- One of two runners on which a 32 kg underwater vehicle stands, lands and is dragged over quay and sea bed.
- Datum: the ground under the runner, with y aft from the vehicle's dome centre.
- A rubber sole, 4 mm thick and 32 mm wide, is glued underneath.
- Three crossbars, each 25 mm wide, lie on top at y −76, 52 and 554, with their undersides 10 mm over the ground. An M5 countersunk stud comes up through each from below, and its head may not stand out into the sole.
- Load: half the vehicle's weight, 160 N, on a stone midway between the two rear bars.
- The bow must ride up over stones 60 mm high.
- Sea water; 60 needed a year.

With the sole at 4 mm and the bars at 10 mm, 6 mm is left for the runner. A strip 30 mm wide has a section modulus of 30 × 6²/6 = 180 mm³. The stone bends it with 160 × 502/4 = 20 N m, which is 112 MPa, against some 190 MPa yield for 5052-H32.

That alloy also bears sea water and takes a cold bend at 10 mm inside radius, where 6061-T6 would be likely to crack. So the strip is laser-cut flat, bent once and anodised.

The bow turns up by 58° and runs on straight for 70 mm. Its tip ends about 74 mm over the ground, above the stones.

The three stud holes are countersunk from below at 90° to 11.2 mm, so the heads lie flush with the runner's underside. Corners are rounded at 6 mm. There is one spare 6.6 mm hole at y −10.

The part in FreeCAD (millimetres):

```python
"""Skid."""

import FreeCAD as App
import Part
from FreeCAD import Vector
from math import cos, radians, sin

CLEAR = {2.5: 2.9, 3: 3.4, 4: 4.5, 5: 5.5, 6: 6.6}  # clearance holes for metric screws, by thread size
SKID_W = 30
SKID_T = 6
SHOE_T = 4
SKID_KNEE, SKID_END, SKID_RISE, SKID_TIP, SKID_BEND_R = -105, 642, 58, 70, 10
SKID_SPARE_Y = -10
SKID_CORNER_R = 6
BAR_Z = SHOE_T + SKID_T
FRONT_BAR_Y, KEEL_BARS_Y = -76, (52, 554)
STUD_HEAD_D = 11.2


def polar(r, angle):
    return Vector(0, r * cos(radians(angle)), r * sin(radians(angle)))


def runner(z, t):
    """The side view of a layer t thick at height z, turned up at the bow about the skid's bend."""
    centre, rise = Vector(0, SKID_KNEE, BAR_Z + SKID_BEND_R), polar(SKID_TIP, 180 - SKID_RISE)
    arcs = [
        [centre + polar(centre.z - level, -90 - turn) for turn in (0, SKID_RISE / 2, SKID_RISE)]
        for level in (z, z + t)
    ]
    bow = Part.makePolygon([arcs[0][2], arcs[0][2] + rise, arcs[1][2] + rise, arcs[1][2]])
    stern = Part.makePolygon([arcs[1][0], Vector(0, SKID_END, z + t), Vector(0, SKID_END, z), arcs[0][0]])
    lower = Part.Arc(*arcs[0]).toShape()
    upper = Part.Arc(*reversed(arcs[1])).toShape()
    return Part.Face(Part.Wire([lower, *bow.Edges, upper, *stern.Edges]))


def strip_corners(strip, t):
    return [edge for edge in strip.Edges if isinstance(edge.Curve, Part.Line) and abs(edge.Length - t) < 0.01]


skid = runner(SHOE_T, SKID_T).translated(Vector(-SKID_W / 2, 0, 0)).extrude(Vector(SKID_W, 0, 0))
skid = skid.makeFillet(SKID_CORNER_R, strip_corners(skid, SKID_T))
for y in (FRONT_BAR_Y, *KEEL_BARS_Y):
    base = Vector(0, y, SHOE_T)
    hole = Part.makeCylinder(CLEAR[5] / 2, SKID_T, base)
    sink = Part.makeCone(STUD_HEAD_D / 2, 0, STUD_HEAD_D / 2, base)
    skid = skid.cut(hole.fuse(sink))
skid = skid.cut(Part.makeCylinder(CLEAR[6] / 2, SKID_T, Vector(0, SKID_SPARE_Y, SHOE_T)))

result = skid.removeSplitter()
Part.show(result)
```
